At the start of the tray belt, a round bar keeps fingers out of the gap at the first roller. Design the piece that holds the bar's front end. One per machine, 20 a year.

The datum is the roller's axis, x towards the conveyor, z up. Your part lies on the outer face of an aluminium end plate, which is 64 mm high with a rounded end of 32 mm radius about the axis. The plate has M6 threads at x = 36, z = ±18, and an open bearing bore of 36 mm on the axis, which should be covered. Further back, at the same heights, screws with 14 mm heads hold the plate by its slots; when the belt is adjusted, the heads can come as near as x = 51. The bar is 10 mm thick, with an M5 thread in its end, and its axis is at x = −40, z = 23. The bar's end is flush with the plate's outer face. A push on the bar puts 75 N on your part. Food trays pass close by.

Everything to be joined lies in one plane: the end plate's face and the bar's end are flush. So the piece can be flat, cut by laser from 2 mm stainless steel 304, which suits the place beside food and needs no coating.

The main area follows the end plate, from z = −32 to 32 and back to x = 50. It covers the bearing bore without a separate cap and takes two M6 screws at x = 36. An ear reaches forwards to x = −49 at the top and holds the bar by one M5 screw, with 9 mm of metal round the hole's centre.

Where the ear begins, at x = −32, it is 30 mm deep, so 75 N acting 8 mm away stresses it by only 75 × 8 / 300 = 2 N/mm². The outer corners are rounded so that sleeves and cloths don't catch.

The model, in CadQuery:

```python
"""Front cheek. It is drawn flat: X is the brief's x, Y is the brief's z, and the face on Z = 0 lies against the end plate."""

import cadquery as cq

SHEET = 2
SIDE_HOLE_Z = 18
CLEAR = {3: 3.4, 4: 4.5, 5: 5.5, 6: 6.6, 8: 9, 10: 11, 12: 13.5}

PLATE_R = 32
DRIVE_SCREW_X = 36
NOSE_AT = (-40, 23)
CHEEK_END = 50


def nose_cheek():
    """It covers the round end of an end plate, and its ear bears the nose bar."""
    ear = NOSE_AT[0] + NOSE_AT[1] - PLATE_R
    points = [(CHEEK_END, -PLATE_R, 3), (CHEEK_END, PLATE_R, 3), (ear, PLATE_R, 9), (ear, 12, 6), (-PLATE_R, 2, 6), (-PLATE_R, -PLATE_R, 28)]
    cheek = cq.Workplane("XY").polyline([p[:2] for p in points]).close().extrude(SHEET)
    for u, v, radius in points:
        cheek = cheek.edges(cq.selectors.NearestToPointSelector((u, v, SHEET / 2))).fillet(radius)
    return (
        cheek.faces(">Z").workplane(origin=(0, 0, 0))
        .pushPoints([(DRIVE_SCREW_X, z) for z in (-SIDE_HOLE_Z, SIDE_HOLE_Z)])
        .hole(CLEAR[6])
        .faces(">Z").workplane(origin=(0, 0, 0))
        .pushPoints([NOSE_AT])
        .hole(CLEAR[5])
    )


result = nose_cheek()
```
